Each of a quadcopter's four arms carries a motor up to 30 mm across, which pulls upward with 15 N. A crash can put 100 N on the outer end. One design must serve all four corners, so two are fitted upside down.

Take the motor axis as origin, with x outward along the arm. The motor has four M3 screws, 90° apart and 45° off the arm, on circles of 16 to 19 mm; its shaft end needs a central hole. The root is gripped between two flat plates from x = −74.5 inward by M3 screws at (−84.5, 6.4) and (−81.5, −5.8). It may reach inward to the opposite arm, at a plane through (−95.4, 7.7) and (−93, 12). A foot 9 mm wide sticks underneath, centred at x = −34.

Low mass and little bending matter. 20,000 a year.

Bending at the clamp's edge decides the section. There the arm is 10.5 × 5 mm, or 43 mm³ after chamfers. Thrust gives 15 × 74.5 / 43 = 26 MPa, and 100 N at the tip gives about 230 MPa. Phenolic laminate carries the first but not the second, so it serves for proving only; flight arms need carbon-epoxy of 600 MPa.

The tip runs 26 mm past the motor axis, so an end-on hit meets the arm before the motor. Four radial slots, 3.1 mm wide, cover both screw circles round a 7.5 mm bore.

At the root a finger reaches the opposite arm and gives the clamped part more length against bending. The two 3.1 mm holes resist swivel.

The arm is routed flat, with outline and root holes chamfered on both faces so that either can lie up. A window near the tip saves weight where bending is small.

The part in build123d (millimetres):

```python
"""Arm."""

import math
from build123d import *

ARM_T = 5
EDGE_BREAK = 0.4
WHEELBASE = 225
MOTOR_X = 86.5
MOTOR_Y = math.sqrt((WHEELBASE / 2) ** 2 - MOTOR_X**2)
ARM_SWEEP = 30
ARM_POST = (10.1, 35.2)
ARM_NUT = (18.8, 26.2)
M3_CLOSE_HOLE = 3.1  # through bottom plate, arm and clamp: the two screws keep the arm from swivelling
LEAD_IN = 0.3  # chamfer on the two root holes, at both faces
SINK_ANGLE = 90
MOTOR_BORE = 7.5
MOTOR_CIRCLES = (16, 19)  # standard 16 x 16 and 16 x 19 M3 motor mounts
ARM_TIP = (27.2, 0, 2)
ARM_SIDE = [(19.5, 6.5, 22), (10.2, 9.1, 2), (8, 11.3, 2), (4.2, 10.4, 2), (2, 8.1, 2.5), (-2, 8.1, 2.5), (-4.2, 10.4, 2),
            (-8.4, 11.2, 2), (-14.8, 4.7, 12)]
ARM_NECK = [(-76, -5.3, 2), (-79, 5.3, 2)]  # where the shank meets the root, on each side
ARM_WINDOW = [(8.8, 0, 1.2), (12.8, 3.8, 1.5), (21.8, 0, 1.2)]
FINGER_Y = (30.9, 35.8)
NUT_LOBE = [(22.7, 27, 2), (21.8, 23, 2.5), (17.6, 22.3, 2.5), (5, FINGER_Y[0], 2)]
POST_LOBE = [(6, 36.8, 1.2), (6.9, 39.2, 1.5), (10.8, 40.2, 4)]
FINGER_R = 0.8  # the two fingers of a pair butt on the centre line


def from_below(x, y, z):
    return Location((x, y, z), (180, 0, 0))


def profile(corners):
    """The face of the polygon through the corners, each rounded to its radius."""
    with BuildSketch(mode=Mode.PRIVATE) as sketch:
        with BuildLine():
            FilletPolyline(*[c[:2] for c in corners], radius=[c[2] for c in corners], close=True)
        make_face()
    face = sketch.face()
    return face if face.normal_at().Z > 0 else -face


def both_rims(plate):
    levels = plate.edges().group_by(Axis.Z)
    return levels[0] + levels[-1]


def on_arm(x, y):
    """A point of the frame's rear +x corner, in the arm's own coordinates."""
    point = Vector(x - MOTOR_X, y - MOTOR_Y).rotate(Axis.Z, -ARM_SWEEP)
    return point.X, point.Y


def lead_in_holes(points, d):
    """Screw holes through a plate that lies on z = 0, chamfered on its underside."""
    with Locations([from_below(x, y, 0) for x, y in points]):
        CounterSinkHole(d / 2, d / 2 + LEAD_IN, counter_sink_angle=SINK_ANGLE)


ARM_ROOT = [(*on_arm(x, y), r) for x, y, r in [*NUT_LOBE, *[(0, y, FINGER_R) for y in FINGER_Y], *POST_LOBE]]
ARM_OUTLINE = [ARM_TIP, *[(x, -y, r) for x, y, r in ARM_SIDE], ARM_NECK[0], *ARM_ROOT, ARM_NECK[1], *reversed(ARM_SIDE)]
ARM_HOLES = [on_arm(*ARM_NUT), on_arm(*ARM_POST)]

window = ARM_WINDOW + [(x, -y, r) for x, y, r in ARM_WINDOW if y]
with BuildPart() as arm:
    extrude(profile(ARM_OUTLINE), ARM_T)
    chamfer(both_rims(arm), EDGE_BREAK)
    extrude(profile(window), ARM_T, mode=Mode.SUBTRACT)
    with BuildSketch():
        Circle(MOTOR_BORE / 2)
        with PolarLocations(sum(MOTOR_CIRCLES) / 4, 4, start_angle=45):
            SlotCenterToCenter((MOTOR_CIRCLES[1] - MOTOR_CIRCLES[0]) / 2, M3_CLOSE_HOLE)
    extrude(amount=ARM_T, mode=Mode.SUBTRACT)
    lead_in_holes(ARM_HOLES, M3_CLOSE_HOLE)
    with Locations([(x, y, ARM_T) for x, y in ARM_HOLES]):
        CounterSinkHole(M3_CLOSE_HOLE / 2, M3_CLOSE_HOLE / 2 + LEAD_IN, counter_sink_angle=SINK_ANGLE)

result = arm.part
```
